This pulley takes the first belt stage of a robot's tool drive, HTD 3M and 9 mm wide, 3.46 times slower than the motor's 26-tooth pinion. Heights are from the deck below it: the belt's middle lies at 7 mm; a bearing boss 46 by 34 mm with 10 mm corners rises in the centre, with screw heads up to 10.6 mm; the shaft offers a shoulder at 12 mm, flat out to 11.8 mm across, and above it a 10 mm journal to 31.5 mm with a 3 mm key. From 37.5 mm off the axis outward, the motor's mount roofs the space at 13.5 mm, and it slides 3 mm either way to tighten the belt; the pulley passes 3.1 N m, reversing at every move, and 1,000 are needed a year.

The belt runs level with the top of the bearing boss and its screw heads, so a flat wheel would hit them. The pulley is therefore a bell: a hollow 60 mm wide and 10.5 mm deep drops over the boss, whose corners reach 25 mm from the axis, and clears the screw heads by 1.4 mm.

The ratio asks for 90 teeth, 85.2 mm across. This rim must run under the motor's mount, so it is 11 mm wide and ends at 12.5 mm, 1 mm below that roof. The 4 mm web has to stand higher, up to 16 mm, and is kept to 68 mm across, 3.5 mm short of the mount, or 0.5 mm when the mount is slid fully in to slacken the belt.

A 22 mm hub gives the journal 20 mm of 10 H7 bore with a keyway. Its lead-in is only 0.3 mm, so a flat ring remains to be clamped on the shaft's shoulder.

It is turned from toothed bar in aluminium 6061-T6. Six 12 mm holes in the web take out 7 g.

The model, in CadQuery:

```python
"""Countershaft pulley. A bell that reaches down over the bearings' boss, so that its belt runs close under the motor's flange. z = 0 is the rim's underside, 1.5 mm above the deck."""

import math
import cadquery as cq

LEAD_IN = 0.5  # chamfer on the bell's mouth and on the edges of hub and web
KEYWAYS = {5: (3, 2.3), 3: (1.8, 1.4)}
MOTOR_BELT = dict(pitch=3, width=9, teeth=103, large=90, small=26, z=29.5)
HTD = {5: dict(land=0.572, back=1.168, groove=(2.16, 1.52, 0.45), tooth=(2.06, 1.49, 0.43)),
       3: dict(land=0.381, back=0.85, groove=(1.28, 0.89, 0.28), tooth=(1.17, 0.87, 0.26))}
WHEEL_FACE = 11
WHEEL_BELL = 60
WHEEL_BELL_H = 10.5
WHEEL_HUB = 22
WHEEL_HUB_L = 20
WHEEL_HOLES_PCD = 41
WHEEL_HOLE = 12
WHEEL_WEB, WHEEL_WEB_TOP = 68, 14.5  # the web stands above the rim, which runs under the motor's mount
JOURNAL_D = 10
JOURNAL_KEY = 3
HUB_LEAD = 0.3


def pitch_radius(belt, wheel):
    return belt[wheel] * belt["pitch"] / (2 * math.pi)


def turned(*profile):
    """A profile of (radius, z) revolved about z."""
    return cq.Workplane("XZ").polyline(profile).close().revolve(360, (0, 0, 0), (0, 1, 0))


def bore(d, z0, z1, lead=0):
    """A bore from its mouth at z0 to z1, with a lead-in."""
    way = math.copysign(lead, z1 - z0)
    return turned((0, z0), *([(d / 2 + lead, z0), (d / 2, z0 + way)] if lead else [(d / 2, z0)]), (d / 2, z1), (0, z1))


def hub_keyway(shaft, width):
    return cq.Workplane().box(shaft / 2 + KEYWAYS[width][1], width, 100, centered=(False, True, True))


def pulley_diameter(belt, wheel):
    """Over the teeth."""
    return 2 * (pitch_radius(belt, wheel) - HTD[belt["pitch"]]["land"])


def pulley_teeth(belt, wheel):
    """A pulley's section: the belt maker's round HTD grooves, one toward +x, between lands with rounded edges."""
    tip, (depth, radius, edge) = pulley_diameter(belt, wheel) / 2, HTD[belt["pitch"]]["groove"]
    step = 2 * math.pi / belt[wheel]

    # one side of the groove toward +x: its rounded edge touches the land at shoulder and the groove at flank
    centre, reach = tip - depth + radius, tip - edge
    half = math.acos((reach**2 + centre**2 - (radius + edge) ** 2) / (2 * reach * centre))
    outward = cq.Vector(math.cos(half), math.sin(half))
    rounding = outward * reach
    inward = (cq.Vector(centre, 0) - rounding).normalized()
    shoulder = outward * tip
    middle = rounding + (outward + inward).normalized() * edge
    flank = rounding + inward * edge

    def at(x, y, angle):
        c, s = math.cos(angle), math.sin(angle)
        return (x * c - y * s, x * s + y * c)

    section = cq.Workplane().moveTo(shoulder.x, -shoulder.y)
    for i in range(belt[wheel]):
        a = i * step
        section = (
            section
            .threePointArc(at(middle.x, -middle.y, a), at(flank.x, -flank.y, a))
            .threePointArc(at(tip - depth, 0, a), at(flank.x, flank.y, a))
            .threePointArc(at(middle.x, middle.y, a), at(shoulder.x, shoulder.y, a))
            .threePointArc(at(tip, 0, a + step / 2), at(shoulder.x, -shoulder.y, a + step))
        )
    return section.close()


WHEEL_H = WHEEL_BELL_H + WHEEL_HUB_L


def wheel_profile():
    """From the hub's end, over the web, down to the rim."""
    hub, web, c = WHEEL_HUB / 2, WHEEL_WEB / 2, LEAD_IN
    return [(hub - c, WHEEL_H), (hub, WHEEL_H - c), (hub, WHEEL_WEB_TOP), (web - c, WHEEL_WEB_TOP), (web, WHEEL_WEB_TOP - c), (web, WHEEL_FACE)]


holes = (
    cq.Workplane()
    .polarArray(WHEEL_HOLES_PCD / 2, 0, 360, 6)
    .circle(WHEEL_HOLE / 2)
    .extrude(WHEEL_WEB_TOP)
)

pulley = (
    pulley_teeth(MOTOR_BELT, "large")
    .extrude(WHEEL_FACE)
    .union(turned((0, 0), (0, WHEEL_H), *wheel_profile(), (WHEEL_WEB / 2, 0)))
    .cut(bore(WHEEL_BELL, 0, WHEEL_BELL_H, LEAD_IN))
    .cut(bore(JOURNAL_D, WHEEL_BELL_H, WHEEL_H, HUB_LEAD))
    .cut(hub_keyway(JOURNAL_D, JOURNAL_KEY))
    .cut(holes)
)

result = pulley
```
